In a 200 A meter box, one supply phase has to get from its cable terminal to the farther of two bus bars, passing the nearer one, which is the other phase. 20,000 a year.

Datum: the terminal's M10 bolt axis at the terminal's seat; u towards the buses, z forward. The far bus has its front face at z -38 and an M10 stud at u 90, with a washer 23 across. The near bus spans u 29.5 to 54.5, front face also at z -38, and must stay 9.5 away.

A cable lug is bolted on top at the terminal. It has a heel 12.7 from the bolt's axis, which rests against the long edge of your piece and passes on 23 N m whenever the cable's screw is tightened. Both joints are made from the front.

The bar stays at terminal height until it is past the near bus, and only then steps back. Over that bus it has 38 mm of air. The upright leg is at u 69, so its face stands 12 mm beyond the bus's edge. Moving the leg farther out would crowd the washer at u 78.5.

The section is 25 x 5 mm of ETP copper: 200 / 125 = 1.6 A/mm². The 25 mm width also puts the edge 12.5 mm from the bolt, 0.2 mm from the lug's heel, so the lug hardly turns before it bears. If friction takes none of the 23 N m, the bar bends edgewise with about 48 MPa beside the bolt's hole, well below what half-hard copper stands.

Both holes are 11 mm, for M10 with room for tolerance. Inside bend radii are 5 mm, one thickness. The bar is pierced and offset in a die, then tinned.

CAD program (CadQuery, mm):

```python
"""Long feeder."""

import cadquery as cq

BAR_HOLE = 11
BAR_W = 25
BUS_T = 5
UPPER_Y, BUS_Z, FOOT_L = 325, 21, 21  # y: up from the box's underside; z: from the box's back to a bar's front face
LINE_Y = 235
LINE_Z = 64

rise = UPPER_Y - LINE_Y
drop = LINE_Z - BUS_T - BUS_Z
leg = rise - FOOT_L
left, right = leg - BUS_T / 2, leg + BUS_T / 2

inner_bends = cq.selectors.NearestToPointSelector((left, 0, 0)) + cq.selectors.NearestToPointSelector(
    (right, 0, BUS_T - drop)
)
outer_bends = cq.selectors.NearestToPointSelector((right, 0, BUS_T)) + cq.selectors.NearestToPointSelector(
    (left, 0, -drop)
)

bar = (
    cq.Workplane("XZ")
    .polyline(
        [
            (-BAR_W / 2, 0),
            (left, 0),
            (left, -drop),
            (rise + BAR_W / 2, -drop),
            (rise + BAR_W / 2, BUS_T - drop),
            (right, BUS_T - drop),
            (right, BUS_T),
            (-BAR_W / 2, BUS_T),
        ]
    )
    .close()
    .extrude(BAR_W / 2, both=True)
    .edges(inner_bends)
    .fillet(BUS_T)
    .edges(outer_bends)
    .fillet(2 * BUS_T)
)

holes = (
    cq.Workplane("XY", origin=(0, 0, -drop - 1))
    .pushPoints([(0, 0), (rise, 0)])
    .circle(BAR_HOLE / 2)
    .extrude(drop + BUS_T + 2)
)

result = bar.cut(holes)
```
